The lower of two hinged covers that squeeze a wire cap home in a shielded jack, then close the shield round the cable. Sizes in mm: y back from the jack's front, z up from the cable's axis.

- Pivot seats in the body: 1.8 across, at y 15.4, z -7.9, x ±5.55 to ±6.3, cast open downward and staked shut once the cover lies in them. It must swing open about 80 degrees.
- The body's side walls end at y 12.95, but from z ±5.65 they slant back to tongues that reach y 15.65 between z ±2.85. The ears that hold the seats reach x ±6.3, y 17.55 and z -10.05.
- Cap: 12.6 x 11.2, back at y 22.8 when home, with edges rounded to 1. Push it with 130 N, 2.6 of travel, by a finger's force.
- The upper cover meets it at z 0; that cover's tails come down behind y 29.1. Above z -3.6 they reach further forward, to a slant from y 28.6 up to 27.35 at the seam, rounded 3 into it.
- Inside lies a steel spring clip 0.3 thick, underside z -9.6, with 1.4 holes at x ±3.5, y 25.5. Its hooks stand at x ±6.05 inside and run back past y 29 with their undersides at z -3.2; stop them after about 1.4 of inward bend.
- Cable: up to 8 across.
- Width limit 16.5. Must conduct. 500,000 yearly.

Stiffness, shielding and small details in one piece point to die-cast zinc, nickel plated, with walls of 0.8. The channel is open at the seam and draws along its height, so its die needs no slides.

Studs of 1.6 turn in the seats. Shoulders on the side walls first touch the cap 7.1 from the pivot's line, 28 degrees open, and bear on it 3.3 away when shut, while a finger presses about 10 behind the pivot, so the hand's force is multiplied, by 1.2 at first and by 3 at the end. 130 N on the cap would take 105 N of the finger at first touch, but there the wires only reach their blades. Half-way, 17 degrees open, the thickest wires are forced into the blades' slots and it takes 74 N, a hard pinch that must be tried by hand; shut, it takes 43 N. At worst each stud carries 90 N, or 45 MPa in shear.

The rear wall closes the shield below the cable. A half-round trough, 0.65 thick, continues to y 32.1; its root, 4.65 from the centre, is also the stop for the clip's hooks. The wall is cut down beside the cable so that the hooks can pass over it.

Two 1.3 pegs go through the clip and are riveted to 2.0 heads. The program shows them riveted; they are cast straight, 1.25 tall from the floor, so that the die draws and the clip goes on.

The part in FreeCAD (millimetres):

```python
"""Lower jaw."""

from math import radians, sin, tan

import FreeCAD as App
import Part
from FreeCAD import Vector

DRAFT, CORE_DRAFT = 0.5, 1
PLAY = 0.05
LENGTH = 36
PIVOT_Y, PIVOT_Z = 15.4, 7.9
STUD_D = 1.6
STUD_END = 5.7
JAW_W = 14.8
JAW_WALL = 0.8
KNUCKLE_R = 2.3
EDGE_R = 0.2
JAW_TOP, JAW_BOTTOM, JAW_FRONT = PIVOT_Z + KNUCKLE_R, 10.4, PIVOT_Y - KNUCKLE_R
JAW_IN = JAW_W / 2 - JAW_WALL
CHEEK_IN = JAW_IN - (PIVOT_Z - PLAY) * tan(radians(CORE_DRAFT))
CHEEK_Z, TONGUE_Y, TONGUE_Z = 5.7, 15.8, 2.9
ROOF_Y = 17.4
ROOF_BEVEL = (0.9, 0.4)
LOWER_END = 29
CHAMFER = 1.6
SEAM_END = 27.2
SEAM_R = 3
STEP_Y = 28.6
STEP_Z = -4
CAM_X, CAM_T, CAM_Z, CAM_END = 4.5, 1.1, 0.3, 24
CABLE_D = 8
TROUGH_T, TROUGH_END = 0.65, 32.1
CLIP_T = 0.3
CLIP_FLOOR = JAW_WALL - JAW_BOTTOM
PEG_D = 1.3
PEG_HEAD = (2, 0.4)
PEGS_AT = [(s * 3.5, 25.5) for s in (-1, 1)]
CAP_END = 22.8

X, Y = Vector(1, 0, 0), Vector(0, 1, 0)


def outline(x, *points):
    """A face across the x axis at x, through the points (y, z) or (y, z, corner radius)."""
    corners = [Vector(x, p[0], p[1]) for p in points]
    bends = []  # start, middle and end of each corner
    for i, (p, corner) in enumerate(zip(points, corners)):
        if len(p) == 2:
            bends.append((corner, None, corner))
            continue
        r = p[2]
        u = (corners[i - 1] - corner).normalize()
        v = (corners[(i + 1) % len(corners)] - corner).normalize()
        half = u.getAngle(v) / 2
        middle = corner + (u + v).normalize() * (r / sin(half) - r)
        bends.append((corner + u * (r / tan(half)), middle, corner + v * (r / tan(half))))
    edges = []
    for previous, (start, middle, end) in zip(bends[-1:] + bends[:-1], bends):
        edges.append(Part.LineSegment(previous[2], start).toShape())
        if middle is not None:
            edges.append(Part.Arc(start, middle, end).toShape())
    return Part.Face(Part.Wire(edges))


def span(z, u0, u1, v0, v1):
    """The corners of a rectangle between its limits, at the height z."""
    return [Vector(u0, v0, z), Vector(u1, v0, z), Vector(u1, v1, z), Vector(u0, v1, z)]


def drafted(points, height, draft):
    """A solid on a convex, anticlockwise polygon that narrows by the draft angle over its height, up or down."""
    inset = abs(height) * tan(radians(draft))
    ends = []
    for before, p, after in zip(points[-1:] + points[:-1], points, points[1:] + points[:1]):
        u, v = (before - p).normalize(), (after - p).normalize()
        ends.append(p + (u + v) * (inset / u.cross(v).Length) + Vector(0, 0, height))
    # the top face comes first: its normal sets the outside of the shell
    top, bottom = (ends, points) if height > 0 else (points, ends)
    loops = [top, bottom]
    loops += [[top[i - 1], top[i], bottom[i], bottom[i - 1]] for i in range(len(top))]
    return Part.Solid(Part.Shell([Part.Face(Part.makePolygon(loop + loop[:1])) for loop in loops]))


def lean(depth):
    return abs(depth) * tan(radians(DRAFT))


def jaw_blank(seam, height, profile, soft_from=0):
    """A solid of that side profile, drafted away from the seam, with soft edges behind soft_from."""
    side = outline(-JAW_W, *profile).extrude(X * (2 * JAW_W))
    blank = drafted(span(seam, -JAW_W / 2, JAW_W / 2, 0, LENGTH), 1.1 * height, DRAFT).common(side)
    soft = [
        e for e in blank.Edges
        if abs(e.CenterOfMass.x) > JAW_IN and abs(e.CenterOfMass.z - seam) > PLAY and e.CenterOfMass.y > soft_from
    ]
    return blank.makeFillet(EDGE_R, soft)


def jaw_room(end, height):
    """The hollow of a jaw that rises from the seam, less the two cams that push the wire cap."""
    room = drafted(span(PLAY, -JAW_IN, JAW_IN, JAW_FRONT - 1, end - JAW_WALL), height - JAW_WALL - PLAY, CORE_DRAFT)
    top_rear = max(room.Edges, key=lambda e: (round(e.CenterOfMass.z, 3), e.CenterOfMass.y))
    room = room.makeChamfer(CHAMFER - JAW_WALL / 2, [top_rear])
    room = room.makeFillet(0.4, [e for e in room.Edges if e.CenterOfMass.z > 1 and e.CenterOfMass.y > PIVOT_Y])
    # each cam is a shoulder on a side wall
    cam = drafted(
        [
            Vector(CAM_X, CAP_END - PLAY, height),
            Vector(JAW_W / 2, CAP_END - PLAY, height),
            Vector(JAW_W / 2, CAM_END, height),
            Vector(JAW_IN, CAM_END, height),
            Vector(CAM_X, CAP_END + CAM_T, height),
        ],
        CAM_Z - height,
        CORE_DRAFT,
    )
    # the roof begins behind the ears
    roof = outline(
        -CHEEK_IN,
        (0, PIVOT_Z),
        (ROOF_Y, PIVOT_Z),
        (ROOF_Y, height - ROOF_BEVEL[1]),
        (ROOF_Y + 2 * ROOF_BEVEL[0], height + ROOF_BEVEL[1]),
        (0, height + ROOF_BEVEL[1]),
    ).extrude(X * (2 * CHEEK_IN))
    # pivot studs
    stud = Part.makeCylinder(STUD_D / 2, 2, Vector(STUD_END, PIVOT_Y, PIVOT_Z), X)
    room = room.cut(cam).cut(cam.mirror(Vector(), X))
    return room.fuse(roof).cut(stud).cut(stud.mirror(Vector(), X))


def cheek(s):
    """A jaw's front edge from the seam to the knuckle; s is 1 above the seam and -1 below."""
    return [(TONGUE_Y, s * PLAY), (TONGUE_Y, s * TONGUE_Z, 1.1), (JAW_FRONT, s * CHEEK_Z, 1.1), (JAW_FRONT, s * JAW_TOP, KNUCKLE_R)]


trough_r, wall_y = CABLE_D / 2 + TROUGH_T, LOWER_END - JAW_WALL
flare = lean(STEP_Z)
# closes the shield round the cable, and stops the clip's hooks before they take a set
trough = drafted(span(-PLAY, -JAW_IN, JAW_IN, wall_y, TROUGH_END), -JAW_BOTTOM, DRAFT)
trough = trough.common(Part.makeCylinder(trough_r, LENGTH, Vector(), Y))
trough = trough.fuse(
    drafted(span(STEP_Z - PLAY, -trough_r - flare, trough_r + flare, wall_y - flare, LOWER_END + flare), -STEP_Z, DRAFT)
)

jaw = jaw_blank(-PLAY, -JAW_BOTTOM, [*cheek(-1), (ROOF_Y - 1, -JAW_TOP), (ROOF_Y + 0.3, -JAW_BOTTOM), (LOWER_END - CHAMFER, -JAW_BOTTOM, 0.5),
                                     (LOWER_END - lean(JAW_BOTTOM), CHAMFER - JAW_BOTTOM, 1), (LOWER_END, STEP_Z), (STEP_Y, STEP_Z), (SEAM_END, -PLAY, SEAM_R)])
jaw = jaw.cut(jaw_room(LOWER_END, JAW_BOTTOM).rotated(Vector(), Y, 180))
# the hooks pass over the rear wall
jaw = jaw.cut(drafted(span(-PLAY, -JAW_IN, JAW_IN, SEAM_END, LENGTH), STEP_Z + PLAY, CORE_DRAFT))
jaw = jaw.fuse(trough)
jaw = jaw.cut(Part.makeCylinder(CABLE_D / 2, LENGTH - SEAM_END, Vector(0, SEAM_END, 0), Y))

# pegs, riveted over the clip
for x, y in PEGS_AT:
    peg = Part.makeCylinder(PEG_D / 2, CLIP_T + PEG_HEAD[1], Vector(x, y, CLIP_FLOOR))
    head = Part.makeCylinder(PEG_HEAD[0] / 2, PEG_HEAD[1], Vector(x, y, CLIP_FLOOR + CLIP_T))
    jaw = jaw.fuse(peg.fuse(head))

result = jaw.removeSplitter()
Part.show(result)
```
